- The collar joins the straps of a bottle carrier at the glass neck, and catches the bottle if they go slack. One per carrier, 3,000 a year.
- Datum: underside of the neck's glass bead, on the axis. The bead is 46.6 mm across and 5 high, with a 45 mm thread above it.
- Right under the bead the neck is 43 mm across. It widens from there, to 47 mm at 8 mm down, and blends into a cone at 40° to the axis, which has radius 45 at 38 mm down.
- Both ends of the handle strap, opposite each other: loop axes 38 mm out and 23 down, pulling up and outward at about 55°.
- Two shoulder straps at right angles to those: loop axes 48 mm out and 35 down, pulling down the cone.
- All webbing is 20 x 1.5 mm.
- Proof load: 300 N upward, up to 200 N per strap. Tightening the straps must not load the bead.
- Pushed on over the thread by hand, 70 N at most. It may be cut off, without harm to the glass.
- Steam at 121 °C.

The collar must spring over the bead once and then hold, in steam. PP does both, and injection moulding gives teeth, skirt and bars in one piece.

Four slits 15 mm deep make four teeth with a 1.25 mm wall. Each has a barb with a 12° ramp, over 40° of arc. The barbs measure 44.6 mm across, so they catch 1 mm a side when centred. The top sits 2 mm below the bead, so tightening doesn't load it.

The wall thickens from the teeth to a rounded hem, where the straps pull. The shoulder straps go round 5.7 mm bars. The handle bars are 5.7 x 9 mm, deeper along their 55° pull. Openings 21.5 mm wide take the 20 mm tape. The mould halves meet at the bars' middles, without slides.

A groove from one slit to the hem marks where to cut. A tunnel behind it leaves 2.3 mm of wall and room for the blade.

CAD program (build123d, mm):

```python
"""Collar. The origin is on the axis at its top face, 2 mm below the brief's datum; z is up."""

from itertools import pairwise
from math import asin, cos, degrees, radians, sin, tan
from build123d import *

BOTTLE_R = 91
SHOULDER_H = 209
SHOULDER_ANGLE = 40
BEAD_R = 23.3
BEAD_H = 302
FLOOR = 4
WEB = 1.5
SLOT_W = 21.5
PLY = WEB + 0.05  # from one layer to the next
COLLAR_R, COLLAR_BLEND, COLLAR_LIFT, TOOTH_WALL = 25, 10, 1.5, 1.25
OVERTRAVEL = 2  # from the teeth up to the bead, when the straps hold the collar down on the shoulder
TEETH, SLIT_W, SLIT_DEEP = 4, 2.6, 15
BARB, BARB_HIGH, BARB_ARC, RAMP = 1, 5.5, 40, 12  # in the middle of each tooth; its width and lead-in in degrees
HANDLE_BAR, STRAP_BAR = -87.5, -71.5
BAR_R, BAR_RISE, RISE_ANGLE = 2.85, 3.3, 55  # inside the straps' loops; a handle bar is oval, deeper along its load
WINDOW, WINDOW_R = 5.6, 3.3  # the opening behind a bar
HEM = [(-71.2, 5, 3, 0.2, 54), (-70.9, 5.1, 3.05, 0.2, 54), (-70.2, 4.1, 2.5, 0.2, 51), (-72, 4.2, 2.6, 0.3, 53),
       (-79.5, 4.9, 2.8, 1.7, 84), (-86.5, 5.6, 3, 3.3, 136), (-87.5, 5.5, 3, 3.3, 136)]
FLARE_R = 3
GATE_PAD = 3, 4, 3  # on the hem at the rear: the stub of a gate large enough to pack the bars
CUT_AT, CUT_WALL, BLADE_R = 135, 2.6, 4  # the cutting line under the rear slit
MARK_W, MARK_DEEP, MARK_FROM = 0.8, 0.3, 3.5
DRAFT = 1


def polar(r, angle):
    return Vector(r * cos(radians(angle)), r * sin(radians(angle)))


def shoulder(along, lift):
    """A place (radius, height) by the bottle's shoulder, lift above the glass."""
    return Vector(BOTTLE_R, FLOOR + SHOULDER_H) + polar(along, SHOULDER_ANGLE - 90) + polar(lift, SHOULDER_ANGLE)


def shoulder_z(r, lift):
    """The height at which the cone that lies lift above the shoulder has the radius r."""
    return shoulder((r - shoulder(0, lift).X) / sin(radians(SHOULDER_ANGLE)), lift).Y


def outline(corners):
    """A face from (x, y) or (x, y, radius) corners."""
    with BuildSketch() as face:
        Polygon(*[corner[:2] for corner in corners], align=None)
        for x, y, radius in (corner for corner in corners if len(corner) == 3):
            fillet(face.vertices().sort_by_distance((x, y, 0))[0], radius)
    return face.sketch


def left(way):
    return Vector(-way.Y, way.X)


def straights(route):
    """Start, end and direction of each straight of a band.
    A route lists (centre, radius) of its bends, + to the left, between its two ends (radius 0)."""
    runs = []
    for (a, ra), (b, rb) in pairwise(route):
        way = (b - a).normalized().rotate(Axis.Z, -degrees(asin((rb - ra) / (b - a).length)))
        runs.append((a - left(way) * ra, b - left(way) * rb, way))
    return runs


def enclosed(runs):
    """The face inside straights that arcs join; a line leads from the last back to the first."""
    with BuildSketch() as face:
        with BuildLine():
            for start, end, _ in runs:
                Line(start, end)
            for (_, start, way), (end, _, _) in pairwise(runs):
                TangentArc(start, end, tangent=way)
            Line(runs[-1][1], runs[0][0])
        make_face()
    return face.sketch


COLLAR_Z = FLOOR + BEAD_H - OVERTRAVEL
HANDLE_PIVOT = shoulder(HANDLE_BAR, BAR_R + PLY)
STRAP_PIVOT = shoulder(STRAP_BAR, BAR_R + PLY)


def on_collar(along, lift):
    return shoulder(along, lift) - Vector(0, COLLAR_Z)


WAIST_X = COLLAR_R + COLLAR_BLEND + 0.15
WAIST = Vector(WAIST_X, shoulder_z(WAIST_X, COLLAR_LIFT + TOOTH_WALL + COLLAR_BLEND) - COLLAR_Z)  # centre of the blend from neck to skirt
HEM_PLANES = [Plane.XZ.rotated((0, 0, 90 * k / (len(HEM) - 1))) for k in range(len(HEM))]
COLLAR_BARS = [(Rot(Z=90 * k) * Pos(pivot.X, 0, pivot.Y - COLLAR_Z), polar(rise, RISE_ANGLE))
               for k, (pivot, rise) in enumerate([(STRAP_PIVOT, 0), (HANDLE_PIVOT, BAR_RISE)] * 2)]
GATE_PLACE = COLLAR_BARS[2][0] * Pos(BAR_R - 1.1, -SLOT_W / 2 - 2.5, 0.2)


def hem_centres(along, lift, rise):
    return on_collar(along, lift), on_collar(along, lift) + polar(rise, RISE_ANGLE)


def collar_wall(along, lift, radius, rise, facing):
    """The straights of a section: down the outside, round the hem and up the inside. The wall thickens from the teeth to the hem."""
    foot, crest = hem_centres(along, lift, rise)
    flare = crest + polar(radius + FLARE_R, facing) + polar(0.5, facing + 90)
    return straights([(Vector(COLLAR_R, 0), 0), (WAIST, COLLAR_BLEND), (flare, FLARE_R), (crest, -radius), (foot, -radius),
                      (WAIST, -COLLAR_BLEND - TOOTH_WALL), (Vector(COLLAR_R - TOOTH_WALL, 0), 0)])


def window():
    """The drafted opening behind a bar, from the bar's middle."""
    with BuildPart() as opening:
        with BuildSketch(), Locations((-WINDOW, 0)):
            RectangleRounded(SLOT_W, SLOT_W, WINDOW_R, align=(Align.MIN, Align.CENTER))
        extrude(amount=2 * WINDOW, taper=-DRAFT, both=True)
    return opening.part


def skirt_line(turn):
    """A place on the skirt's outer face at the root of a slit, x downhill and z outward, and the length from there to the hem."""
    start, end, way = collar_wall(*HEM[len(HEM) // 2])[1]
    root = start + way * (-SLIT_DEEP - start.Y) / way.Y
    return Rot(Z=turn) * Plane(origin=(root.X, 0, root.Y), x_dir=(way.X, 0, way.Y), z_dir=(-way.Y, 0, way.X)).location, (end - root).length


def slits():
    root, top = SLIT_W / 2, SLIT_W / 2 + 0.45
    with BuildPart() as gaps:
        with BuildSketch(*[skirt_line((k + 0.5) * 360 / TEETH)[0] for k in range(TEETH)]):
            add(outline([(-1.5 * SLIT_DEEP, -top), (0, -root, root - 0.05), (0, root, root - 0.05), (-1.5 * SLIT_DEEP, top)]))
        extrude(amount=SLIT_DEEP / 2, both=True)
    return gaps.part


def blade_room():
    """A tunnel under the cutting line thins the wall and keeps the snips off the glass."""
    face, long = skirt_line(CUT_AT)
    with BuildPart() as tunnel, Locations(face * Pos(long / 2, 0, -BLADE_R - CUT_WALL)):
        Cylinder(BLADE_R, long + 2 * BLADE_R, rotation=(0, 90, 0))
    return tunnel.part


tip, in_wall = BEAD_R - BARB, COLLAR_R - TOOTH_WALL / 2
face, long = skirt_line(CUT_AT)
with BuildPart() as collar:
    for plane, row in zip(HEM_PLANES, HEM):
        with BuildSketch(plane):
            add(enclosed(collar_wall(*row)))
    loft()
    mirror(about=Plane.XZ)
    mirror(about=Plane.YZ)
    for k in range(TEETH):
        with BuildSketch(Plane.XZ.rotated((0, 0, k * 360 / TEETH - BARB_ARC / 2))):
            Polygon((tip, 0), (tip + BARB_HIGH * tan(radians(RAMP)), -BARB_HIGH), (in_wall + 0.3, -BARB_HIGH - 1.3), (in_wall, 0), align=None)
        revolve(axis=Axis.Z, revolution_arc=BARB_ARC)
    for place, rise in COLLAR_BARS:
        add(place * window(), mode=Mode.SUBTRACT)
        with BuildSketch(place * Plane.XZ.location), Locations(rise / 2):
            SlotOverall(2 * BAR_R + rise.length, 2 * BAR_R, rotation=RISE_ANGLE)
        extrude(amount=SLOT_W / 2 + 0.3, both=True)
    with Locations(GATE_PLACE):
        Box(*GATE_PAD)
    add(slits(), mode=Mode.SUBTRACT)
    with BuildSketch(face * Pos(long / 2 + MARK_FROM, 0, -MARK_DEEP)):  # the collar comes off only by a cut along this groove
        SlotOverall(long, MARK_W)
    extrude(amount=2 * MARK_DEEP, taper=-60, mode=Mode.SUBTRACT)
    add(blade_room(), mode=Mode.SUBTRACT)

result = collar.part
```
